A robot's gripper holds steel pipes between brass pads. Each pad needs a soft gripping surface.

- Pad: 34 × 15 mm, with 2 mm corner radii. Two M4 countersunk screws, 9 mm either side of its middle, hold it; their 9 mm heads lie flush in its face.
- Pipes of 140 to 170 mm diameter lie across the pad's length and press with up to 700 N.
- Friction on steel of about 0.5, also with some dust and coolant.
- The pipes' surface must not be marked.
- Worn surfaces are changed on a hirer's site, together with the pad, using a hexagon key.
- 2,000 a year, plus spares.

Grip without marks calls for rubber, and a pipe that touches along a line calls for a hard, tough one: polyurethane of 90 Shore A. The friction figure still needs testing with coolant on the pipe.

The outline copies the pad, 34 × 15 mm with 2 mm corners, so no rubber overhangs and peels. The thickness is 2 mm and the piece is bonded on over its whole back.

Two 9.5 mm holes stand over the screws. The heads pass through them and end up 2 mm below the gripping face, where the pipe can't touch them. A worn pad comes off by its screws, with the rubber still bonded. Between the holes 8.5 mm of full-width rubber remains, and 2.75 mm beside each.

At 2,000 a year, a steel-rule die cuts outline and holes from strip in one stroke.

CAD program (build123d, mm):

```python
"""Facing."""

from functools import cache
from build123d import *

EDGE = 0.5  # lead-in chamfer
M4_COUNTERSINK = 9  # ISO 10642
PAD_SIZE, PAD_CORNER, PAD_SCREWS = (34, 15, 4), 2, (-9, 9)
FACING, FACING_HOLE = 2, M4_COUNTERSINK + 0.5  # of polyurethane rubber, 90 Shore A, bonded on each pad


def section(outside, inside=(), edge=EDGE):
    """Half section (radius, z) of a round piece from its steps, with the square outer corners broken."""
    def along(steps):
        return [p for d, z0, z1, *end in steps for p in ((d / 2, z0), ((end[0] if end else d) / 2, z1))]

    low, high = outside[0][1], outside[-1][2]
    hollow = along(inside)
    if not inside or inside[0][1] > low:
        hollow = [(0, low), (0, inside[0][1] if inside else high), *hollow]
    if inside and inside[-1][2] < high:
        hollow += [(0, inside[-1][2]), (0, high)]
    points = along(outside) + hollow[::-1]
    points = [p for p, before in zip(points, points[-1:] + points) if p != before]
    broken = []
    for a, b, c in zip(points[-1:] + points, points, points[1:] + points[:1]):
        into, out = Vector(b) - Vector(a), Vector(c) - Vector(b)
        if edge and b[0] and min(into.length, out.length) > 1.5 * edge and into.normalized().cross(out.normalized()).Z > 0.999:
            broken += [tuple(Vector(b) - into.normalized() * edge)[:2], tuple(Vector(b) + out.normalized() * edge)[:2]]
        else:
            broken.append(b)
    return broken


def spun(points):
    with BuildPart(mode=Mode.PRIVATE) as body:
        with BuildSketch(Plane.XZ):
            Polygon(*points, align=None)
        revolve(axis=Axis.Z)
    return body.part


def place(body, plane=Plane.XY, spots=((0, 0),), mode=Mode.ADD):
    with Locations(plane), Locations(*spots):
        add(body, mode=mode)


def bore(plane, *steps, at=((0, 0),)):
    place(spun(section(steps, edge=0)), plane, at, Mode.SUBTRACT)


def shape(points, radius=0):
    """A polygon with all its corners rounded."""
    with BuildSketch(mode=Mode.PRIVATE) as outline:
        turn = sum(a[0] * b[1] - a[1] * b[0] for a, b in zip(points, points[1:] + points[:1]))
        Polygon(*(points if turn > 0 else points[::-1]), align=None)
        if radius:
            fillet(outline.vertices(), radius)
    return outline.sketch


def oblong(x0, x1, y0, y1, radius=0):
    return shape([(x0, y0), (x1, y0), (x1, y1), (x0, y1)], radius)


def centred(length, width, radius=0):
    return oblong(-length / 2, length / 2, -width / 2, width / 2, radius)


def slab(outline, plane, z0, z1, mode=Mode.ADD):
    extrude(plane.offset(z0) * outline, z1 - z0, dir=plane.z_dir, mode=mode)


def plate(outline, thick, *holes):
    """A flat piece on Z = 0 with its holes (diameter, places)."""
    with BuildPart() as piece:
        slab(outline, Plane.XY, 0, thick)
        for d, spots in holes:
            bore(Plane.XY, (d, 0, thick), at=spots)
    return piece.part


PAD_HOLES = [(u, 0) for u in PAD_SCREWS]


@cache
def make_facing():
    """The pad's screws go in through its holes, and lie under its face."""
    return plate(centred(*PAD_SIZE[:2], PAD_CORNER), FACING, (FACING_HOLE, PAD_HOLES))


result = make_facing()
```
